For a Ø40 class pressure gauge, 0 to 1 MPa over 228°, I need the pointer. The gauge always hangs upright, and a weak geared movement turns the pointer, so its weight must not shift the reading.

The spindle is Ø2.46 and stands 1.8 mm out of a Ø4 shoulder; that shoulder and the spindle's axis are the datums. The pointer sits against the shoulder and must not slip on the spindle.

The dial's face lies 1.2 mm behind the shoulder, with rivet heads 0.6 mm high. Its marks run from a radius of 14.3 mm, some from 13.4 mm, to 16.3 mm. A Ø1 rest pin at a radius of 8.7 mm stops the pointer's long arm at the low end; any tail must pass inside it during the 220° sweep. A hand-set mark sits 2.3 mm in front of the shoulder, beyond a radius of 15 mm.

Dry air behind a window, −5 to 60 °C; 60,000 a year.

A weak movement wants a light, balanced pointer, so this one is stamped from 0.5 mm aluminium and painted black to stand out.

Sheet this thin would grip the spindle over only 0.5 mm. The hole's edge is therefore drawn forward into a collar, which gives 1.2 mm of grip. The Ø2.4 hole is pressed onto the Ø2.46 spindle.

The long arm tapers from 1.3 to 0.6 mm and ends at a radius of 15.8 mm, over the marks but short of their outer ends. The tip is narrow enough to read against them.

A tail widening to 5.6 mm balances the arm and brings the centre of gravity to within about 0.2 mm of the spindle. It is wide because it has to be short: its corners stay within 8 mm of the axis, and the rest pin's inner edge is at 8.2 mm. A longer, thinner tail would strike the pin.

The flat blade passes 0.6 mm over the rivet heads.

CAD program (CadQuery, mm):

```python
"""Pointer.

The spindle's axis is Z, which points to the front, and its shoulder lies at Z = 67. The long arm points along +Y.
"""

import cadquery as cq

POINTER_Z, POINTER_T, POINTER_COLLAR, SPINDLE_D = 67, 0.5, 0.7, 2.4


def both_sides(points):
    return points + [(-x, y) for x, y in reversed(points) if x]


POINTER = both_sides([(0.3, 15.8), (0.65, 3.2), (3.2, 2.3), (3.2, -1.5), (1.8, -2.8), (2.8, -7.5)])

pointer = (
    cq.Workplane("XY", origin=(0, 0, POINTER_Z))
    .polyline(POINTER)
    .close()
    .moveTo(0, 0)
    .circle(SPINDLE_D / 2)
    .extrude(POINTER_T)
)

# Each radius rounds the pair of corners at that y
for y, radius in [(2.3, 2.6), (-1.5, 2), (-7.5, 0.3)]:
    pointer = pointer.edges("|Z").filter(lambda e: abs(e.Center().y - y) < 0.01).fillet(radius)

collar = (
    cq.Workplane("XY", origin=(0, 0, POINTER_Z))
    .circle((SPINDLE_D + POINTER_T) / 2)
    .circle(SPINDLE_D / 2)
    .extrude(POINTER_T + POINTER_COLLAR)
)

result = pointer.union(collar)
```
